Close the rear of a hollow-shaft motor over its encoder belt, to IP54 against oil mist and splashes. Zero is the rear shield's flat face, 394 in diameter.

The shield has a central recess of 320 diameter. Its inner openings reach out to radius 171.5 at one place, and pockets from the rim reach in to radius 179.5. Eight M5 threads lie at radius 188, at 22.5° and every 45° from there. The belt drive ends 1.5 mm below the face, and 2.5 mm below it outside radius 92.

The shaft, 160 in diameter, turns in the middle and ends 11.5 mm above the face. A bought shaft seal, 160 x 180 x 10, runs on it and must be held concentric. Nothing may stand more than 15 mm above the face. Fitters remove the cover to reach the encoder. 300 a year.

The cover carries no load beyond its seal, so light 6061 plate will do. A laser-cut ring is milled from both sides; at 300 a year that avoids a casting pattern.

Most of it is 6 thick, out to radius 196. Round the shaft it rises to 11.5, flush with the shaft's end, and this boss holds the 10 mm seal in a bore of 180 against a 1.5 mm lip.

A spigot of radius 159.9, 1.5 deep, centres the cover in the shield's recess with 0.1 a side, and so the seal on the shaft. It stays 1 mm clear of the belt drive beneath it.

The shield leaves an unbroken band only between radii 171.5 and 179.5. The O-ring groove sits in the middle of it, at 175.5, and is 2.7 wide and 1.55 deep for a 2 mm cord. Eight countersunk M5 screws outside it leave the back smooth.

The model, in OpenSCAD:

```openscad
// Belt cover.

$fn = 96;
TURNED_FN = 360;
eps = 0.01;

SCREW = 5;
CLEARANCE = 5.5;
LEAD_IN = 0.5;
EDGE = 0.4;  // EDGE breaks the cut edges that a hand meets
GROOVE_DEEP = 1.55;
GROOVE_WIDE = 2.7;
REAR_LEN = 37;
CAP_SCREWS = [for (k = [0:7]) 22.5 + 45 * k];
NOSE_Z = -5;
HOLLOW_LEN = 235.5;
HOLLOW_BACK = 23.5 + 158.5;  // length of the DE shield, and of the housing

BELT_ROOM_R = 160;
COVER_R = 196;
COVER_T = 6;
COVER_BOSS_R = 100;
COVER_SPIGOT = 1.5;
COVER_PLAY = 0.1;
COVER_CHAMFER = 1;
COVER_SCREW_R = 188;
COVER_SCREWS = CAP_SCREWS;
COVER_SEAL_R = 175.5;
REAR_SEAL = [160, 180, 10];  // bore, outside, width

COVER_H = NOSE_Z + HOLLOW_LEN - HOLLOW_BACK - REAR_LEN;
COVER_SPIGOT_W = 6;
COVER_LIP = 5;

module countersunk(d, clearance, depth) {
    head = 1.12 * d;  // ISO 10642
    shank = clearance / 2;
    rotate_extrude()
        polygon([
            [0, eps], [head, eps], [head, 0],
            [shank, shank - head], [shank, -depth - eps], [0, -depth - eps]
        ]);
}

module face_groove_profile(r) {
    translate([r - GROOVE_WIDE / 2, -eps])
        square([GROOVE_WIDE, GROOVE_DEEP + eps]);
}

module belt_cover_profile() {
    seal_r = REAR_SEAL[1] / 2;
    spigot_r = BELT_ROOM_R - COVER_PLAY;
    lip_z = COVER_H - REAR_SEAL[2];
    polygon([
        [seal_r - COVER_LIP, 0],
        [spigot_r - COVER_SPIGOT_W, 0],
        [spigot_r - COVER_SPIGOT_W, -COVER_SPIGOT],
        [spigot_r - LEAD_IN, -COVER_SPIGOT],
        [spigot_r, -COVER_SPIGOT + LEAD_IN],
        [spigot_r, 0],
        [COVER_R - EDGE, 0],
        [COVER_R, EDGE],
        [COVER_R, COVER_T - COVER_CHAMFER],
        [COVER_R - COVER_CHAMFER, COVER_T],
        [COVER_BOSS_R, COVER_T],
        [COVER_BOSS_R, COVER_H - COVER_CHAMFER],
        [COVER_BOSS_R - COVER_CHAMFER, COVER_H],
        [seal_r + LEAD_IN, COVER_H],
        [seal_r, COVER_H - LEAD_IN],
        [seal_r, lip_z],
        [seal_r - COVER_LIP, lip_z]
    ]);
}

difference() {
    rotate_extrude($fn = TURNED_FN)
        difference() {
            belt_cover_profile();
            face_groove_profile(COVER_SEAL_R);
        }
    for (angle = COVER_SCREWS)
        rotate([0, 0, angle])
            translate([COVER_SCREW_R, 0, COVER_T])
                countersunk(SCREW, CLEARANCE, COVER_T);
}
```
